Design the shelf that carries a spraying drone's flight electronics above its power board. From the centre of four M3 posts, which stand 50 mm out to front, rear and both sides, it holds a flight controller on a 48 x 68 mm pad in the middle, a 54 x 36 mm power module 80 mm forward, a 22 x 56 mm radio 66 mm to one side, and a 39 g compass unit on a 30 mm foot 135 mm to the rear, far from the heavy currents. Four 2.5 mm signal leads with small plugs drop past it on the diagonals, 76 mm out; the units weigh 0.2 kg together, landings reach 3 g, and 3,000 shelves are needed a year.

Everything here is light and sits on one level, so a flat sheet will do. Phenolic laminate, 2 mm thick, insulates above live terminals and doesn't disturb the compass. CNC routing needs no special tool at 3,000 a year, and the outline can change with the electronics. A laser would char the edges, and char can conduct. A 3 mm cutter leaves a radius of 1.5 mm in the two corners at the tongue's root, where nothing sits.

The main area is 156 x 220 mm, which takes the radio at the side and the power module at the front. A tongue 50 mm wide runs on to 152 mm behind the centre and carries the compass. At 3 g the compass pulls 1.15 N, 85 mm beyond the rear post, which makes 98 N mm. Even if only a strip as wide as the tongue, less the post hole, carries this, it gives about 3 MPa, far below the laminate's bending strength of some 100 MPa.

Four 22 mm holes on the diagonals let the signal leads and their plugs through. The post holes are 3.4 mm.

CAD program (FreeCAD, mm):

```python
"""Avionics deck."""

import math

import FreeCAD as App
import Part
from FreeCAD import Vector

CLEAR = {3: 3.4, 4: 4.5}  # clearance holes, ISO 273 medium
ARM_BEARINGS = (45, 135, 225, 315)
BOARD_HOLES = ((50, 0), (0, 50), (-50, 0), (0, -50))
DECK_T = 2
DECK_W, DECK_L, DECK_CORNER, DECK_WAY_R, DECK_WAY_D = 156, 220, 40, 76, 22
SATELLITE = (50, 14)
SATELLITE_Y = 135
STAND_D = 30


def rounded_plate(width, length, radius, y_min):
    """Plate centred on x, from y_min up, with rounded corners."""
    plate = Part.makeBox(width, length, DECK_T, Vector(-width / 2, y_min, 0))
    corners = [e for e in plate.Edges if e.BoundBox.ZLength > DECK_T / 2]
    return plate.makeFillet(radius, corners)


deck = rounded_plate(DECK_W, DECK_L, DECK_CORNER, -DECK_L / 2)
deck = deck.fuse(rounded_plate(SATELLITE[0], SATELLITE_Y + STAND_D / 2 + 2, STAND_D / 2, 0)).removeSplitter()

holes = []
for bearing in ARM_BEARINGS:  # signal leads go down to the arms
    a = math.radians(bearing)
    centre = Vector(DECK_WAY_R * math.cos(a), DECK_WAY_R * math.sin(a), -1)
    holes.append(Part.makeCylinder(DECK_WAY_D / 2, DECK_T + 2, centre))
for x, y in BOARD_HOLES:
    holes.append(Part.makeCylinder(CLEAR[3] / 2, DECK_T + 2, Vector(x, y, -1)))

result = deck.cut(holes)
Part.show(result)
```
